A rubber diaphragm closes the underside of a compass's liquid capsule, and this piece holds its edge down for the life of the product, in damp air from -15 to 70 °C. From the capsule's axis and floor plane, the diaphragm's bead, 2 mm high, lies in a 1.6 mm deep groove from radius 16.0 to 18.3 mm and its rolling fold hangs down inside radius 15; four 2.2 x 8 mm screws enter blind holes, 5.6 mm deep, at radius 21.2 and 45 degrees to the main axes, while ribs and bosses leave room only to radius 21.6 elsewhere, a plug with a 6.9 mm head sits at radius 22.3, 112.5 degrees from starboard, and a rod crosses 7.4 mm below the floor. Yearly need: 30,000.

The bead has to be pressed 0.4 mm into its groove all the way round, between only four screws, so the piece must be stiff and stay flat when damp. Glass-filled PBT does that, injection moulded as a plain ring 3 mm thick. The screws then reach 5 mm into their holes without touching bottom, and the rod stays 4.4 mm away.

The ring runs from 15.2 to 20 mm radius: it clears the fold, covers the groove and stays inside the ribs. Four round ears reach out to the screws. A bite of 3.7 mm radius clears the plug's head and still leaves the groove covered, by 0.3 mm at the narrowest place.

The rubber turns down over the upper edge of the bore, so that edge has a 0.5 mm radius. The mould's core forms it together with the bore.

CAD program (FreeCAD, mm):

```python
"""Retainer, as fitted: +x to starboard, +y to the bow, +z up.

The origin lies on the capsule's axis, 3 mm below its floor plane; the top face bears on the floor.
"""

import math

import FreeCAD as App
import Part
from FreeCAD import Vector

PLAY = 0.25
CLEAR_D = 2.6
BOSS_D = 4.4
RING_IN, RING_OUT, RING_T, RING_SCREW_R, RING_SCREWS, RING_ANGLE = 15.2, 20, 3, 21.2, 4, 45  # the ring and its screws
PORT_R = 22.3
PORT_ANGLE = 112.5
PLUG_HEAD = 6.9


def polar(radius, angle):
    a = math.radians(angle)
    return Vector(radius * math.cos(a), radius * math.sin(a), 0)


screws = [polar(RING_SCREW_R, RING_ANGLE + i * 360 / RING_SCREWS) for i in range(RING_SCREWS)]
bosses = [Part.makeCylinder(BOSS_D / 2 + 0.7, RING_T, p) for p in screws]
holes = [Part.makeCylinder(CLEAR_D / 2, RING_T, p) for p in screws]
port = Part.makeCylinder(PLUG_HEAD / 2 + PLAY, RING_T, polar(PORT_R, PORT_ANGLE))
bore = Part.makeCylinder(RING_IN, RING_T)

retainer = Part.makeCylinder(RING_OUT, RING_T).multiFuse(bosses)
retainer = retainer.cut(holes + [port, bore]).removeSplitter()

# round the top edge of the bore
bore_edges = [
    e
    for e in retainer.Edges
    if isinstance(e.Curve, Part.Circle)
    and abs(e.Curve.Radius - RING_IN) < 1e-6
    and abs(e.Curve.Center.z - RING_T) < 1e-6
]
result = retainer.makeFillet(0.5, bore_edges)
Part.show(result)
```
